A 63 A power inlet sits in a 2 mm sheet wall, and the wall is too soft for it: someone will trip over the cable, and we count on 300 N acting 60 mm outside the wall. Stiffen the place from the outside. The machine works outdoors, and we build 120 a year.

From the inlet's axis: its body is 68 mm across and passes through a 72 mm hole in the wall. Its flange is 96 x 96 mm and 4 mm thick, with four M5 x 12 screws on an 80 x 80 mm square, going into nuts pressed in the wall's back. The wall's front edge, where it joins the box's back, is 72 mm away. To the rear 86 mm are free, above 62 mm and below 60 mm.

The tug makes 300 N x 60 mm = 18 N m, which the thin sheet round a 72 mm hole would have to carry in bending. A second sheet of the same 2 mm DC01, welded on top, at least doubles the stiffness there. A thicker plate would use up more of the screws: flange, plate and wall already take 8 of their 12 mm, and the rest is for the nut.

The plate is 144 mm wide, so it reaches the wall's front edge. There the box's back stands behind it and takes load directly. It is 108 mm high, 6 mm beyond the flange above and below, and stays inside the free space.

Laser cutting gives the outline with 4 mm corners, the 72 mm opening and four 5.5 mm clearance holes in one pass. It is powder-coated after welding.

CAD program (build123d, mm):

```python
"""Inlet plate."""

from build123d import *

PED_REAR = 400
POST_T = 8
SKIN = 2
BACK_X = PED_REAR + POST_T
INLET = (480, 497)
INLET_HOLES = (80, 80)
CLEAR = {4: 4.5, 5: 5.5, 6: 6.6, 8: 9, 10: 11, 12: 13.5, 16: 17.5}
CUT = Mode.SUBTRACT


def corners(centre, spacing):
    return sorted({(centre[0] + i * spacing[0] / 2, centre[1] + j * spacing[1] / 2) for i in (-1, 1) for j in (-1, 1)})


def holes(d, at):
    with Locations(*at):
        Circle(d / 2, mode=CUT)


INLET_HOLE = 72

with BuildPart() as plate:
    with BuildSketch():
        RectangleRounded(2 * (INLET[0] - BACK_X), 108, 4)
        Circle(INLET_HOLE / 2, mode=CUT)
        holes(CLEAR[5], corners((0, 0), INLET_HOLES))
    extrude(amount=SKIN)

result = plate.part
```
